Please design the lid of a grease-filled gear case on the side of a robot's forearm.

Zero is the wrist's bend axis. The case's rim runs from 42 mm ahead to 177 mm behind it and 42 mm up and down, with corner radii of 16 mm in front and 12 mm at the rear. It has eight M4 threads: 31 mm ahead at ±31 mm height, and 43, 105 and 168 mm behind at ±36, ±36 and ±32. The gear room inside is 60 mm high, and widens to a circle of 74 mm round the bend axis. The gasket is 0.5 mm rubber, with an opening 56 mm high. Screw heads in the room stop 0.8 mm below the rim.

Fresh grease must go in at one end of the train and push the old out at the other, through M6 fittings, without removing the lid. Allow 1 bar from the grease gun. The lid moves with the arm, so weight counts. Quantity: 1,000 a year.

Nothing inside rises above the rim, so a flat plate will do. Laser cutting gives outline and holes in one step, with no tool to pay for.

The grease fittings set the thickness. At 5 mm, an M6 thread has five turns directly in the plate, without a boss or a nut inside. Strength is then ample: 1 bar over the room's widest span, 74 mm, gives 0.75 × 0.1 × 74² / 5² = 16.4 N/mm². Stiffness matters more, because the plate must press the gasket evenly between screws up to 74 mm apart.

Aluminium 5052 keeps the moving weight down. The inlet is 19 mm behind the bend axis and 22 mm up. The outlet is 139 mm behind and 20 mm down, so grease crosses most of the train. Eight 4.5 mm holes clear the M4 screws. The plate follows the rim's outline and leaves no ledge, and it is painted.

The model, in build123d:

```python
"""Gear cover.

X looks ahead, with the wrist's bend axis at x = 615, y = 0. Y is up, and z = 0 is the face on the gasket.
"""

import math
from collections import namedtuple
from build123d import *

CLEAR = {3: 3.4, 4: 4.5, 5: 5.5, 6: 6.6, 8: 9, 10: 11}
GEAR_CASE = [(438, -42, 12), (657, -42, 16), (657, 42, 16), (438, 42, 12)]
GEAR_CASE_SCREWS = [(x, side * z) for x, z in ((447, 32), (510, 36), (572, 36), (646, 31)) for side in (-1, 1)]


def oblong(u0, u1, v0, v1, r=0):
    return [(u0, v0, r), (u1, v0, r), (u1, v1, r), (u0, v1, r)]


def outline(corners):
    """A face from corners (u, v, radius)."""
    with BuildSketch() as sketch:
        Polygon(*[c[:2] for c in corners], align=None)
        for u, v, r in corners:
            if r:
                fillet(sketch.vertices().sort_by_distance((u, v, 0))[0], r)
    return sketch.face()


Panel = namedtuple("Panel", "corners holes taps windows flaps", defaults=((), (), (), ()))
Sheet = namedtuple("Sheet", "thickness panel")  # the inside radius of its bends is one thickness


def sized(points, d):
    return [(*p, d) for p in points]


def hinge_of(flap):
    (u0, v0), (u1, v1) = flap.start, flap.end
    return Pos(u0, v0) * Rot(0, 0, math.degrees(math.atan2(v1 - v0, u1 - u0)))


def bend_axis(flap, thickness):
    return 2 * thickness if flap.angle > 0 else -thickness


def flap_place(flap, thickness):
    high = bend_axis(flap, thickness)
    return hinge_of(flap) * Pos(0, 0, high) * Rot(flap.angle, 0, 0) * Pos(0, 0, -high)


def folded(sheet):
    thickness, panel = sheet
    with BuildPart() as piece:
        with BuildSketch():
            add(outline(panel.corners))
            for u, v, d in (*panel.holes, *panel.taps):
                with Locations((u, v)):
                    Circle(d / 2, mode=Mode.SUBTRACT)
            for window in panel.windows:
                add(outline(window), mode=Mode.SUBTRACT)
        extrude(amount=thickness, dir=(0, 0, 1))
        for flap in panel.flaps:
            edge = hinge_of(flap) * (Plane.XZ * outline(oblong(0, math.dist(flap.start, flap.end), 0, thickness)))
            axis = Axis((*flap.start, bend_axis(flap, thickness)), (Vector(flap.end) - Vector(flap.start)) * flap.angle)
            revolve(edge, axis, abs(flap.angle))
            add(flap_place(flap, thickness) * folded(Sheet(thickness, flap.panel)))
    return piece.part


J5_NIPPLE, J5_OUTLET = (596, 22), (476, -20)
GEAR_COVER = Sheet(5, Panel(GEAR_CASE, holes=sized(GEAR_CASE_SCREWS, CLEAR[4]), taps=sized([J5_NIPPLE, J5_OUTLET], 6)))
sheet = GEAR_COVER

thickness, panel = sheet
with BuildPart() as piece:
    with BuildSketch():
        add(outline(panel.corners))
        for u, v, d in (*panel.holes, *panel.taps):
            with Locations((u, v)):
                Circle(d / 2, mode=Mode.SUBTRACT)
        for window in panel.windows:
            add(outline(window), mode=Mode.SUBTRACT)
    extrude(amount=thickness, dir=(0, 0, 1))
    for flap in panel.flaps:
        edge = hinge_of(flap) * (Plane.XZ * outline(oblong(0, math.dist(flap.start, flap.end), 0, thickness)))
        axis = Axis((*flap.start, bend_axis(flap, thickness)), (Vector(flap.end) - Vector(flap.start)) * flap.angle)
        revolve(edge, axis, abs(flap.angle))
        add(flap_place(flap, thickness) * folded(Sheet(thickness, flap.panel)))

result = piece.part
```
